On a film machine both the supply reel and the waste spool are clamped by a hand knob, and this part lies between the knob and the outer flange. Each spindle has a 20 mm nose that stands 9 mm beyond the flange's outer face and is tapped M8 for the knob. The knob's face is 36 mm in diameter. On the supply reel a 4 mm drive pin, 15 mm from the axis, ends 0.5 mm below the flange's face. Hand tightening gives about 1,250 N. Reels are changed often and without tools. Forty a year are needed.

If the knob met the nose before the flange, nothing would be clamped. The washer must therefore be thicker than 9 mm; at 10 mm it leaves 1 mm for the knob to draw up.

The bore is 20.2 mm, so it slides on the nose by hand. With 9 mm of nose inside, it sits square and does not tip under the knob. The outside is 44 mm, wider than the knob's 36, which spreads the force on the flange and bridges the pin's hole, whose outer edge lies at about 17 mm radius.

Aluminium is ample: 1,250 N on the ring between 20.2 and 36 mm is 1.8 MPa. I turn it from bar, face, bore and part it off, with 0.5 mm chamfers on the outer edges for the fingers. The same washer fits both spindles.

CAD program (build123d, mm):

```python
"""Reel washer."""

from types import SimpleNamespace as Sizes
from build123d import *

LEAD_IN = 0.5
BEARINGS = {  # bore, outside, width, outside of the inner ring
    "608": (8, 22, 7, 12.5), "7000": (10, 26, 8, 15.1), "6002": (15, 32, 9, 20.4), "7002": (15, 32, 9, 20.4),
    "6004": (20, 42, 12, 27), "6204": (20, 47, 14, 28.6)}
REEL_WASHER = Sizes(d=44, t=10)
CUT = Mode.SUBTRACT
ON_Z = (Align.CENTER, Align.CENTER, Align.MIN)


def rod(d, z0, z1, at=((0, 0),), mode=Mode.ADD):
    with Locations(*[(x, y, min(z0, z1)) for x, y in at]):
        Cylinder(d / 2, abs(z1 - z0), align=ON_Z, mode=mode)


def outline(*corners):
    """A polygon; a corner (x, y, r) is rounded."""
    area = sum(a[0] * b[1] - a[1] * b[0] for a, b in zip(corners, corners[1:] + corners[:1]))
    with BuildSketch() as sketch:
        Polygon(*[c[:2] for c in (corners if area > 0 else corners[::-1])], align=None)
        for r in {c[2] for c in corners if len(c) > 2}:
            fillet([sketch.vertices().sort_by_distance((*c[:2], 0))[0] for c in corners if c[2:] == (r,)], r)
    return sketch.sketch


def spin(*steps, mode=Mode.ADD):
    """Revolves a half section, given as (diameter, z), about z."""
    revolve(Plane.XZ * outline(*[(d / 2, z) for d, z in steps]), Axis.Z, mode=mode)


def shaft(z, *steps, edge=LEAD_IN):
    """A stepped shaft from z on: (diameter, z of its end), with both ends chamfered."""
    half = [(0, z), (steps[0][0] - 2 * edge, z)]
    for k, (d, end) in enumerate(steps):
        half += [(d, z + edge * (k == 0)), (d, end - edge * (k == len(steps) - 1))]
        z = end
    spin(*half, (steps[-1][0] - 2 * edge, z), (0, z))


with BuildPart() as washer:
    shaft(0, (REEL_WASHER.d, REEL_WASHER.t))
    rod(BEARINGS["6004"][0] + 0.2, 0, REEL_WASHER.t, mode=CUT)

result = washer.part
```
